Four of these bushes carry the gear shafts of a small servo in its aluminium case. Datum: the case face round each seat.

- Seats: 4.5 mm H7 holes, 2 mm deep; three are blind.
- Two bushes hold the ends of a fixed pin: one end is 2.51 mm and pressed in, the other is 2.485 mm and slips. The worst side load is about 375 N, at rest.
- Two hold the 2.485 mm journals of a turning shaft: about 160 N at stall, up to 1,660 rpm without load, greased.
- Gears run against the bush's outer face, which must hold them 0.3 mm off the case.
- One bush sits inside a turning dome of 7.4 mm bore.
- Yearly need: 6,000.

Both duties suit one bush, so all four are alike. Phosphor bronze runs well against hardened steel with grease. The worst pressure, 375 / (2.5 x 2.2) = 68 MPa, falls on the pin that doesn't turn.

The outside is 4.52 mm, a 0.02 mm press in the seat, and 1.9 mm long, so it never touches the bottom of a blind hole. It goes in on a shouldered mandrel, which holds the 2.5 mm bore at size. The nose is chamfered to start straight.

A flange, 5.6 mm across and 0.3 mm thick, stops the bush on the case face and is the gear's thrust face. It stays well inside the dome. Outside and bore are turned in one chucking, so they are concentric and the gear centres hold.

The model, in OpenSCAD:

```openscad
// Pin bush. Its flange is the gear's thrust face

$fn = 96;

EDGE = 0.2;
JOURNAL_D = 2.5;
BUSH_D = 4.5;
BUSH_L = 1.9;
BUSH_FLANGE_D = 5.6;
BUSH_FLANGE_T = 0.3;
BUSH_PRESS = 0.02;  // a bush is pressed in on a shouldered mandrel, which keeps its bore at size

// A section through the axis, as [diameter, z], to be revolved.
module half_section(points) {
    polygon([for (p = points) [p[0] / 2, p[1]]]);
}

// The bush as turned, from its nose to the gear's thrust face, as [diameter, z].
function bush_profile(d = BUSH_D + BUSH_PRESS) = [
    [d - 2 * EDGE, -BUSH_L],
    [d, EDGE - BUSH_L],
    [d, 0],
    [BUSH_FLANGE_D, 0],
    [BUSH_FLANGE_D, BUSH_FLANGE_T]
];

// The bore's mouth is chamfered at the thrust face.
module bush() {
    rotate_extrude()
        half_section(concat(
            [[JOURNAL_D, -BUSH_L]],
            bush_profile(),
            [[JOURNAL_D + EDGE, BUSH_FLANGE_T], [JOURNAL_D, BUSH_FLANGE_T - EDGE / 2]]
        ));
}

bush();
```
